For transport, each outer arm of a drone folds sideways and has to be held beside the next arm's hinge. This part holds it. 12,000 are needed a year.

Datum: on the fixed arm's axis, abreast of its hinge pin; x outward along it, y left, z up.

- It mounts under a level lug, 4 mm thick, whose underside is at z = 0. The lug has 3.8 mm holes at (-30, -34) and (-30, -58), for thread-forming screws 3.5 x 16 from above.
- The folded arm is a tube of 35 mm diameter. Its axis lies at z = 0, passes through (-18, -155) and runs at 37 degrees to x.
- It arrives square to its own length, moving toward the lug.
- One hand puts it in and takes it out, with about 30 N and no loose parts.
- It must stay held with the craft on its side, when it pulls with 18 N.
- Outdoors, wet, with crop chemicals.

Holding at 18 N and releasing at about 30 N by hand points to a spring clip, and moulding clip and bracket in one piece leaves nothing to lose. Glass-filled nylon is springy and stiff enough for both.

The clip is a C, 22 mm wide and 2.5 mm thick, with a 35.1 mm bore along the folded arm's line. Its jaws reach 27 degrees past the tube's middle and leave a mouth of 31 mm, so each jaw gives about 2 mm as the 35 mm tube passes. Lips flared by 30 degrees guide it in. The snap force is an estimate, to be tested on damp parts.

From lug to clip runs a channel, open below, with 2.6 mm walls that the draft thins to 2.2 mm at the open edge. It tapers from 22 x 14 mm at the lug to 13 x 7 mm at the clip, as the bending moment falls. Two bosses with 2.8 mm holes take thread-forming screws through the lug. A slide in the mould forms the inside of the clip.

The model, in build123d:

```python
"""Arm rest. A channel that carries a springy C-clip; the neighbouring arm, folded, snaps into it along y.

The origin is in the middle of the clip, on the folded arm's axis: at (-18, -155, 0) from the brief's datum, which is the hinge's frame below.
x runs along the folded arm, turned 37 degrees anticlockwise from the brief's x; z is up.
"""

import math
from build123d import *

X = Vector(1, 0, 0)
Z = Vector(0, 0, 1)
UP = (Align.CENTER, Align.CENTER, Align.MIN)
BOTH = (-1, 1)
DRAFT = 1  # degrees, mouldings
CORE_DRAFT = 0.6  # degrees, bores and slits in mouldings
PILOT_HOLE = 2.8
HINGE_R, PIVOT_Y, FOLD = 305, 33, 127
OUTER_D = 35
REST_X = -30
REST_SCREWS = (-34, -58)
REST_ROOT, REST_TIP, REST_WALL = (22, 14), (13, 7), 2.6  # width and depth of the channel
CLIP_R, CLIP_T, CLIP_W = OUTER_D / 2 + 0.05, 2.5, 22
CLIP_WRAP, CLIP_LIP, CLIP_FLARE = 27, 6, 30  # the jaws reach so many degrees past the tube's middle: about 30 N in and out


def tan(angle):
    return math.tan(math.radians(angle))


def spot(place, x=0, y=0, z=0):
    """A point of a placed piece, in the frame from which its place is given."""
    return list((place * Pos(x, y, z)).position)


def way(place, direction):
    return list((place * Pos(direction)).position - place.position)


FOLDED = Pos(-HINGE_R, 0, 0) * Rot(0, 0, -90) * Pos(HINGE_R, PIVOT_Y, 0) * Rot(0, 0, FOLD) * Pos(0, -PIVOT_Y, 0)  # the neighbouring arm, from a hinge
CLIP = FOLDED * Pos((REST_X - spot(FOLDED, y=CLIP_R + CLIP_T)[0]) / way(FOLDED, X)[0], 0, 0)


def rod(at, direction, d, length, draft=0, mode=Mode.ADD):
    """A round boss from a point; it narrows by its draft."""
    with Locations(Plane(at, z_dir=direction)):
        if draft:
            Cone(d / 2, d / 2 - length * tan(draft), length, align=UP, mode=mode)
        else:
            Cylinder(d / 2, length, align=UP, mode=mode)


def bore(at, direction, d, length, draft=0):
    rod(at, direction, d, length, draft, Mode.SUBTRACT)


def figure(points, plane=Plane.XY, radius=0):
    """A polygon with rounded corners that faces along its plane's normal."""
    turn = sum(a[0] * b[1] - b[0] * a[1] for a, b in zip(points, [*points[1:], points[0]]))
    with BuildSketch(plane) as sketch:
        Polygon(*(points if turn > 0 else points[::-1]), align=None)
        if radius:
            fillet(sketch.vertices(), radius)
    return sketch.sketch


def pad(x0, x1, y0, y1, plane=Plane.XY, radius=0):
    return figure([(x0, y0), (x1, y0), (x1, y1), (x0, y1)], plane, radius)


def level(z):
    return Plane.XY.offset(z)


def rib(x0, x1, y0, y1, z0, z1, radius=0, draft=DRAFT, mode=Mode.ADD):
    """A block that narrows from z0 to z1."""
    lean = abs(z1 - z0) * tan(draft)
    loft([pad(x0, x1, y0, y1, level(z0), radius), pad(x0 + lean, x1 - lean, y0 + lean, y1 - lean, level(z1), radius)], ruled=True, mode=mode)


def clip_profile():
    """A C that opens toward -y, with flared lips."""
    tip = Vector(CLIP_R + CLIP_T / 2, 0).rotate(Axis.Z, 90 + CLIP_WRAP)
    with BuildSketch(Plane.YZ) as profile:
        Circle(CLIP_R + CLIP_T)
        Circle(CLIP_R, mode=Mode.SUBTRACT)
        add(figure([(0, 0), (3 * tip.X, 3 * tip.Y), (3 * tip.X, -3 * tip.Y)]), mode=Mode.SUBTRACT)
        for s in BOTH:
            root = Vector(tip.X, s * tip.Y)
            SlotCenterPoint(root + Vector(-CLIP_LIP / 2, 0).rotate(Axis.Z, -s * CLIP_FLARE), root, CLIP_T)
    return profile.sketch


def rest_beam():
    """The rest's channel from the lug to the clip, in the hinge's frame."""
    (width, depth), (tip_width, tip_depth) = REST_ROOT, REST_TIP
    start, knee, tip = REST_SCREWS[0] + 9, REST_SCREWS[1] - 7, spot(CLIP, y=CLIP_R + CLIP_T)[1] - 8
    with BuildPart() as beam:
        for wall, lean, mode in ((0, depth * tan(DRAFT), Mode.ADD), (REST_WALL, -depth * tan(DRAFT), Mode.SUBTRACT)):
            plans = []
            for inset, z in ((wall, -wall), (wall + lean, -wall - depth)):
                side = [(width / 2 - inset, start - inset), (width / 2 - inset, knee), (tip_width / 2 - inset, tip)]
                plans.append(figure([(REST_X + s * x, y) for s in BOTH for x, y in side[::s]], level(z)))
            loft(plans, ruled=True, mode=mode)
        split(bisect_by=Plane((0, knee, -depth), z_dir=(0, depth - tip_depth, knee - tip)))
    return beam.part


hinge = CLIP.inverse()
with BuildPart() as rest:
    add(hinge * rest_beam())
    bore((-CLIP_W, 0, 0), X, 2 * CLIP_R + CLIP_T, 2 * CLIP_W)
    with BuildPart():
        rib(-CLIP_W / 2, CLIP_W / 2, -OUTER_D, OUTER_D, 0, OUTER_D)
        mirror(about=Plane.XY)
        extrude(clip_profile(), CLIP_W, both=True, mode=Mode.INTERSECT)
    for y in REST_SCREWS:
        rod(spot(hinge, REST_X, y), -Z, 8.6, REST_ROOT[1], DRAFT)
        bore(spot(hinge, REST_X, y), -Z, PILOT_HOLE, REST_ROOT[1], -CORE_DRAFT)

result = rest.part
```
